Each propeller blade of the drone is moulded in plastic and swings on a pivot. The plastic can't hold the pull at the pivot for long, so it gets a stronger core; please design that core.

From the pivot's axis, X along the blade: the plastic root is a disc of 38.4 mm diameter and 12.3 mm thickness. From it runs a neck 30 mm wide and about 12 mm thick, as far as X 36. At X 48 it is 37 mm wide, 11 mm thick and twisted by 4°, and from there it twists further and thins to 8.4 mm at X 64. The core must stay covered, apart from where the mould holds it.

A bush of 12 mm outside diameter is pressed in at the pivot. At full speed the blade pulls outward with 6.3 kN, and the core has to pass that to the plastic by its shape, not by adhesion. Left- and right-hand blades use the same core: 16,000 a year.

A flat plate is enough, since the pull lies in its plane. It is 6 mm thick, half the root, so about 3 mm of plastic covers each face there. Being symmetric, it serves both hands of blade.

At the eye's shoulders the outline's corner lies at X 8, Y 15, on both sides, which leaves about 0.9 mm of plastic over the plate's edges near X 13. With the corner at X 11 they would come within about 0.25 mm of the plastic's surface, too thin a skin to mould soundly.

Round the 12 mm bore the eye has a 15 mm radius. The two sides together are 108 mm², so 6.3 kN gives 58 MPa. The tang runs out to 50 mm, where the neck has hardly begun to twist. Four 6 mm holes let the plastic key through it, and behind a waist of 18.6 mm two barbs widen it to about 22 mm. Even if the whole pull reached the waist, its 76 mm² would see 83 MPa. 7075 has ample reserve against fatigue at that level, and is light where mass adds to the pull.

The outline and the holes are cut by water jet, which needs no tool. A laser would leave a melted edge with fine cracks, from which 7075 breaks in fatigue. Only the bore is reamed, for the bush. Tumbling takes off the sharp edges that would crack the plastic.

CAD program (OpenSCAD, mm):

```openscad
// Blade eye.

$fn = 96;

EYE_R = 15;
EYE_BORE = 12;
EYE_THICKNESS = 6;
EYE_END = 50;
EYE_KEYS = [for (x = [13, 23, 33, 43]) [x, 0]];
EYE_KEY_D = 6;

function unit(v) = v / norm(v);

// An outline that is symmetric about the x axis, from its upper half.
function both_sides(half) = concat(
    half,
    [for (i = [len(half) - 1 : -1 : 0]) [half[i][0], -half[i][1], half[i][2]]]
);

// The points of an arc of radius r that rounds the corner between two directions.
function rounded(corner, come, go, r) =
    let (
        turn = atan2(come[0] * go[1] - come[1] * go[0], come * go),
        side = sign(turn),
        first = corner - come * r * abs(tan(turn / 2)),
        centre = first + side * r * [-come[1], come[0]],
        start = atan2(come[1], come[0]) - side * 90,
        steps = max(4, ceil($fn * abs(turn) / 360))
    )
    [for (i = [0 : steps])
        let (a = start + turn * i / steps)
        centre + r * [cos(a), sin(a)]];

// A face through corners [x, y, radius].
module outline(points) {
    n = len(points);
    xy = [for (p = points) [p[0], p[1]]];
    polygon([
        for (k = [0 : n - 1])
            let (
                come = unit(xy[k] - xy[(k + n - 1) % n]),
                go = unit(xy[(k + 1) % n] - xy[k]),
                r = points[k][2]
            )
            each (r > 0 ? rounded(xy[k], come, go, r) : [xy[k]])
    ]);
}

// The blade's plastic keys through its holes and behind its barbs.
module eye_plate(bore) {
    shape = both_sides([
        [0, EYE_R, 0],
        [8, EYE_R, EYE_R],  // the shoulders fall away from X 8, to stay covered
        [19, 10, 6],
        [33, 9.3, 1.5],
        [34.5, 11.3, 1],
        [EYE_END, 7.5, 3]
    ]);

    linear_extrude(height = EYE_THICKNESS, center = true)
        difference() {
            union() {
                circle(r = EYE_R);
                outline(shape);
            }
            for (p = EYE_KEYS)
                translate(p) circle(d = EYE_KEY_D);
            circle(d = bore);
        }
}

eye_plate(EYE_BORE);
```
